Base plate of a small racing quadcopter; everything else is fixed to it. Datum: craft's middle, x left, y aft, z up from the underside.

- Motors at (±74.25, ±74.25): 26 mm feet, 27.9 mm bells, M3 threads on 16 x 19 mm crosses (16 mm pair along x front right and rear left, along y elsewhere). Shaft and 6 mm clip stand 2.3 mm below each foot. Three 1.7 mm leads run inward.
- Two boards 36 mm wide on M3 screws, 30.5 mm square about (0, 1.5). The upper one, 9.5 mm above their seat, has a tongue that lies on the plate's top.
- Battery socket, 8.1 x 15.6 mm, passes through at (29.5, 1.5).
- Cover screws, M3: (±23.5, -14.5), (±24.3, 22.3).
- Camera bracket, 27 mm wide, M3 screws at (±6.5, -28.2).
- Radio receiver, 21.5 x 12 x 4 mm, at (0, 43) under a foam pad; its 1.1 mm aerial runs straight aft.
- USB plug, grip 10.6 mm wide and 8.5 high, reaches the lower board from the right at y = 1.5; the cover above has 1.2 mm of room for it.
- Cable ties, 2.5 mm wide, hold the leads 20 mm inward of each motor, and the camera's leads at (0, -19.3).
- An optional battery tray is fastened at (±24, -37.3).
- Thrust 8.4 N a motor; knocks of 100 N up or down there.
- Cheap to replace; 300 a year.

Knocks and cheap replacement point to HDPE: it bends where carbon plate splinters, and it routs quickly. Every cut is made from the top, so the sheet is never turned over.

The 100 N knock sets the thickness. At the inner end of the rear arm slots, 43 mm from the motor, about 10 mm of full-height plastic is left. In 12 mm sheet that gives 100 x 43 / (10 x 12² / 6) = 18 MPa, below a yield near 25.

Motors sink into 30 mm pockets with 4.5 mm floors for their screws; a 7.5 mm hole in the middle clears shaft and clip. The leads lie stacked in a 3.2 mm channel between the two slots of each arm.

The board bay's floor is 2.5 mm thick, since 2.5 + 9.5 brings the upper board level with the top. Cover screws get holes for brass inserts, 4 mm wide and 9.5 deep, because threads cut in HDPE would wear out.

The model, in CadQuery:

```python
"""Main frame."""

import math
import cadquery as cq

MOTOR_CIRCLE = 210
REACH = MOTOR_CIRCLE / 2
SHEET = 12  # all three frame pieces come from one sheet
EDGE_R = 1  # round-over of their top edges
CUTTER_R = 1.6  # least inside corner
CORNERS = {"rear right": (135, -1, 88.5), "front right": (225, 1, 14), "front left": (315, -1, 80), "rear left": (45, 1, 80)}
ARM_END_R = 18
FRONT_TAPER = (5.8, 5.8)  # the arms narrow toward the body: degrees on the waist side and on the nose or tail side
REAR_TAPER = (6.8, 9)
WAIST_R = (5, 18)  # the right side, flush with the covers: front and rear corner
NOSE = [(7.5, -73.3), (27, -39.5)]
NOSE_R, NOSE_ROOT_R = 6, 8.5
TAIL = [(30, 38), (10.5, 56)]
TAIL_R, TAIL_ROOT_R = 6, 8
BULGE_X, BULGE_HALF, BULGE_SLOPE = 37.5, 7.5, 36  # on the left side, round the battery socket
BULGE_R, BULGE_ROOT_R = 5, 5
FRONT_SLOTS = [((61.5, 7.8, 2.7), (78.5, 8.6, 3.6)), ((66.5, -7.9, 3), (78.5, -8.6, 3.6))]  # both ends: along the arm, toward the waist, radius
REAR_SLOTS = [((62, 7.3, 2.7), (79.5, 7.6, 3.5)), ((61.5, -6.8, 2.7), (78.5, -7.6, 3.5))]
MOTOR_POCKET_D = 30
MOTOR_FLOOR = 4.5
CLIP_RELIEF_D, VENT_D, VENT_AT = 7.5, 5, 11
CHANNEL_W = 3.2
FRONT_CHANNEL = [(31.5, -31.5, 30), (16.5, -21, 0)]
REAR_CHANNEL = [(38.5, 38.5, 25), (26, 31.7, 10), (16.5, 31.7, 0)]
THROAT_W = 5.6  # where the three leads leave a motor side by side
TIE_AT = 20
TIE_SPAN = 6.2
BAY_FLOOR = 2.5
BAY_HALF, BAY_FRONT, BAY_REAR, BAY_R = 19.3, -24, 35, 3
CAMERA_BAY_HALF, WINDOW_REAR = 16.5, -43
NOSE_WINDOW = [(6.3, -69.3, 4), (CAMERA_BAY_HALF, -46, 8)]
TRAY_HOLE = (24, -37.3)  # for the optional battery tray
TRAY_BORE_D, TRAY_BORE_DEEP, TRAY_HOLE_D = 11.5, 4.5, 6.5
USB_NOTCH_W = 12
USB_NOTCH_FLOOR = 3.8
SIDE_VENT_L = 19
FLOOR_VENTS = [(-11, -21, 8), (11, -21, 8), (0, 25, 28), (0, 31, 28)]  # x, y, length
CAMERA_TIE_Y = -19.3
RECEIVER_Y, RECEIVER_FLOOR = 43, 6
AERIAL_GROOVE_FLOOR = 7
COVER_SCREWS = [(side * x, y) for x, y in ((23.5, -14.5), (24.3, 22.3)) for side in (1, -1)]
M3_CLEAR = 3.4
INSERT_D = 4
INSERT_HOLE = 9.5
SHOULDER = (29.9, -15.3, 6)
FLANK = [(25.3, 10, 30), (25.3, 17, 2.6)]
PLAY = 0.3  # round what lies in a routed pocket
MOTOR_HOLES = [(8, 0), (0, 9.5), (-8, 0), (0, -9.5)]  # M3 on the standard 16 x 19 cross
BRACKET_SCREWS = [(6.5, -28.2), (-6.5, -28.2)]
BOARD = 36
STACK_Y, STACK_PITCH = 1.5, 30.5  # the standard M3 square
SOCKET_X = 29.5
SOCKET = (8.1, 15.6, 16)
RECEIVER = (21.5, 12, 4)
STACK_HOLES = [(x * STACK_PITCH / 2, y * STACK_PITCH / 2) for x in (1, -1) for y in (1, -1)]


def signs(corner):
    """Which side and which end a corner lies on."""
    turn = math.radians(CORNERS[corner][0])
    return (1 if math.cos(turn) > 0 else -1), (1 if math.sin(turn) > 0 else -1)


def on_arm(corner, along, across=0):
    """A point of an arm: along it from the craft's middle, and across it toward the waist."""
    side, end = signs(corner)
    return side * (along + across) / math.sqrt(2), end * (along - across) / math.sqrt(2)


def flipped(half):
    return [(-x, *rest) for x, *rest in reversed(half)]


def round_nearest(body, x, y, radius):
    """Rounds the upright edge nearest to a point."""
    return body.edges("|Z").edges(cq.selectors.NearestToPointSelector((x, y, SHEET / 2))).fillet(radius)


def outline(corners):
    """A polygon, as thick as the sheet, whose corners (x, y, radius) are rounded."""
    shape = cq.Workplane().polyline([tuple(corner[:2]) for corner in corners]).close().extrude(SHEET)
    for x, y, *radius in corners:
        if radius and radius[0]:
            shape = round_nearest(shape, x, y, radius[0])
    return shape


def pocket(x0, y0, x1, y1, radius=CUTTER_R):
    return outline([(x0, y0, radius), (x1, y0, radius), (x1, y1, radius), (x0, y1, radius)])


def tapered_slot(start, r0, end, r1):
    """A slot whose round ends differ in size."""
    heading = math.atan2(end[1] - start[1], end[0] - start[0])
    lean = math.pi / 2 + math.asin((r1 - r0) / math.dist(start, end))

    def rim(center, radius, turn):
        return center[0] + radius * math.cos(heading + turn), center[1] + radius * math.sin(heading + turn)

    return (
        cq.Workplane()
        .moveTo(*rim(start, r0, lean))
        .lineTo(*rim(end, r1, lean))
        .threePointArc(rim(end, r1, 0), rim(end, r1, -lean))
        .lineTo(*rim(start, r0, -lean))
        .threePointArc(rim(start, r0, math.pi), rim(start, r0, lean))
        .close()
        .extrude(SHEET)
    )


def bulge(reach):
    """Corners of the left side's bulge, whose slopes run in to x = reach."""
    spread = BULGE_HALF + (BULGE_X - reach) / math.tan(math.radians(BULGE_SLOPE))
    return [(reach, STACK_Y - spread), (BULGE_X, STACK_Y - BULGE_HALF), (BULGE_X, STACK_Y + BULGE_HALF), (reach, STACK_Y + spread)]


def frame_outline():
    plan = cq.Workplane()
    for corner in CORNERS:
        tapers = REAR_TAPER if signs(corner)[1] > 0 else FRONT_TAPER
        edges = []
        for side, taper in zip((1, -1), map(math.radians, tapers)):
            root = ARM_END_R / math.cos(taper) - REACH * math.tan(taper)
            edges.append((on_arm(corner, 0, side * root), on_arm(corner, REACH - ARM_END_R * math.sin(taper), side * ARM_END_R * math.cos(taper))))
        arm = (
            cq.Workplane()
            .moveTo(*edges[0][1])
            .lineTo(*edges[0][0])
            .lineTo(*edges[1][0])
            .lineTo(*edges[1][1])
            .threePointArc(on_arm(corner, REACH + ARM_END_R), edges[0][1])
            .close()
            .extrude(SHEET)
        )
        plan = plan.union(arm)
    spine = NOSE + [(0, 0)] + TAIL
    plan = plan.union(outline(NOSE + [(0, 0)] + flipped(NOSE)))
    plan = plan.union(outline([(0, 0)] + TAIL + flipped(TAIL)))
    plan = plan.union(outline([(0, STACK_Y)] + bulge(25)))
    flank = cq.Vector(*SHOULDER[:2]), cq.Vector(*FLANK[0][:2])
    ends = [flank[0] + (flank[1] - flank[0]) * share for share in (-0.2, 1.3)]
    plan = plan.union(outline([(0, STACK_Y)] + [(-end.x, end.y) for end in ends]))
    for point, radius in zip(flank, WAIST_R):
        plan = round_nearest(plan, -point.x, point.y, radius)
    for side in (1, -1):
        for (x, y), radius in zip(spine, (NOSE_R, NOSE_ROOT_R, 0, TAIL_ROOT_R, TAIL_R)):
            if radius:
                plan = round_nearest(plan, side * x, y, radius)
    for (x, y), radius in zip(bulge(30), (BULGE_ROOT_R, BULGE_R, BULGE_R, BULGE_ROOT_R)):
        plan = round_nearest(plan, x, y, radius)
    return plan


def arm_slots(corner):
    slots = REAR_SLOTS if signs(corner)[1] > 0 else FRONT_SLOTS
    return [tapered_slot(on_arm(corner, *a[:2]), a[2], on_arm(corner, *b[:2]), b[2]) for a, b in slots]


def channel_line(corner):
    """Corners (x, y, radius) of the wire channel, from the motor pocket to the bay."""
    side, end = signs(corner)
    bends = REAR_CHANNEL if end > 0 else FRONT_CHANNEL
    return [(*on_arm(corner, REACH - MOTOR_POCKET_D / 2 + 2), 0)] + [(side * x, y, r) for x, y, r in bends]


def channel(corner):
    """The wire channel, with its wide throat and the cross slot between the holes for the cable tie."""
    line = channel_line(corner)
    middle = cq.Workplane().moveTo(*line[0][:2])
    for (x0, y0, _), (x, y, radius), (x1, y1, _) in zip(line, line[1:], line[2:]):
        back, ahead = math.atan2(y0 - y, x0 - x), math.atan2(y1 - y, x1 - x)
        run = radius / abs(math.tan((ahead - back) / 2))
        middle = middle.lineTo(x + run * math.cos(back), y + run * math.sin(back)).tangentArcPoint(
            (x + run * math.cos(ahead), y + run * math.sin(ahead)), relative=False
        )
    way = middle.lineTo(*line[-1][:2]).offset2D(CHANNEL_W / 2).extrude(SHEET)
    tie = cq.Plane(origin=(*on_arm(corner, REACH - TIE_AT), 0), xDir=(*signs(corner), 0), normal=(0, 0, 1))
    cross_slot = cq.Workplane(tie).box(CHANNEL_W, TIE_SPAN, SHEET, centered=(True, True, False))
    throat = cq.Workplane(tie).box(TIE_AT / 2, THROAT_W, SHEET, centered=(False, True, False))
    return way.union(cross_slot).union(throat)


def bay():
    half = [(BAY_HALF, BAY_FRONT, BAY_R), (BAY_HALF, BAY_REAR, BAY_R)]
    return outline(half + flipped(half))


def usb_notch():
    return pocket(-BULGE_X, STACK_Y - USB_NOTCH_W / 2, -BOARD / 4, STACK_Y + USB_NOTCH_W / 2)


def nose_window(rear):
    half = NOSE_WINDOW + [(CAMERA_BAY_HALF, rear, CUTTER_R)]
    half[1] = (*half[1][:2], half[1][2] if rear > WINDOW_REAR else 0)
    return outline(half + flipped(half))


def socket_pocket():
    x, y = SOCKET[0] / 2 + PLAY, SOCKET[1] / 2 + PLAY
    return pocket(SOCKET_X - x, STACK_Y - y, SOCKET_X + x, STACK_Y + y)


def frame_pockets():
    """Name: outline and height of the floor."""
    x, y = RECEIVER[0] / 2 + 2 * PLAY, RECEIVER[1] / 2 + 2 * PLAY
    return {
        "electronics bay": (bay(), BAY_FLOOR),
        "camera bay": (nose_window(BAY_FRONT + 2 * BAY_R), BAY_FLOOR),
        "USB notch": (usb_notch(), USB_NOTCH_FLOOR),
        "receiver pocket": (pocket(-x, RECEIVER_Y - y, x, RECEIVER_Y + y), RECEIVER_FLOOR),
        "receiver wire way": (pocket(1 - x, BAY_REAR - 2, -2, RECEIVER_Y), RECEIVER_FLOOR),
        "aerial groove": (cq.Workplane(origin=(0, TAIL[1][1] - 3, 0)).slot2D(14, CHANNEL_W, 90).extrude(SHEET), AERIAL_GROOVE_FLOOR),
    }


def floor_slots():
    """Air slots through the bay's floor."""
    slots = (
        cq.Workplane()
        .pushPoints([(side * (BAY_HALF - CHANNEL_W / 2 - 0.1), STACK_Y) for side in (1, -1)])
        .slot2D(SIDE_VENT_L, CHANNEL_W, 90)
        .extrude(SHEET)
    )
    for x, y, length in FLOOR_VENTS:
        slots = slots.union(cq.Workplane(origin=(x, y, 0)).slot2D(length, CHANNEL_W).extrude(SHEET))
    return slots


def motor_place(corner):
    """The motor's leads leave along its own diagonal (-1, -1), toward the body."""
    turn = math.radians(CORNERS[corner][0] - 45)
    return cq.Workplane(cq.Plane(origin=(*on_arm(corner, REACH), SHEET), xDir=(math.cos(turn), math.sin(turn), 0), normal=(0, 0, 1)))


def motor_vents():
    return [(VENT_AT * math.cos(math.radians(a)), VENT_AT * math.sin(math.radians(a))) for a in (45, 135, 315)]


def tie_holes(corner):
    return [on_arm(corner, REACH - TIE_AT, side * TIE_SPAN / 2) for side in (1, -1)]


def camera_tie_holes():
    return [(side * TIE_SPAN / 2, CAMERA_TIE_Y) for side in (1, -1)]


def floor_screws():
    return [(x, y + STACK_Y) for x, y in STACK_HOLES] + BRACKET_SCREWS


frame = frame_outline().faces(">Z").edges().fillet(EDGE_R)
for plan, floor in frame_pockets().values():
    frame = frame.cut(plan.translate((0, 0, floor)))
for plan in (nose_window(WINDOW_REAR), socket_pocket(), floor_slots()):
    frame = frame.cut(plan)
for corner in CORNERS:
    frame = frame.cut(cq.Workplane().pushPoints(tie_holes(corner)).circle(CHANNEL_W / 2).extrude(SHEET))
    frame = frame.cut(channel(corner).translate((0, 0, MOTOR_FLOOR)))
    for slot in arm_slots(corner):
        frame = frame.cut(slot)
for corner in CORNERS:
    frame = (
        frame.copyWorkplane(motor_place(corner))
        .pushPoints([(0, 0)])
        .cboreHole(CLIP_RELIEF_D, MOTOR_POCKET_D, SHEET - MOTOR_FLOOR)
        .pushPoints(MOTOR_HOLES)
        .hole(M3_CLEAR)
        .pushPoints(motor_vents())
        .hole(VENT_D)
    )
frame = (
    frame.copyWorkplane(cq.Workplane(origin=(0, 0, SHEET)))
    .pushPoints([(side * TRAY_HOLE[0], TRAY_HOLE[1]) for side in (1, -1)])
    .cboreHole(TRAY_HOLE_D, TRAY_BORE_D, TRAY_BORE_DEEP)
    .pushPoints(camera_tie_holes())
    .hole(CHANNEL_W)
    .pushPoints(floor_screws())
    .hole(M3_CLEAR)
    .pushPoints(COVER_SCREWS)
    .hole(INSERT_D, INSERT_HOLE)
)

result = frame
```
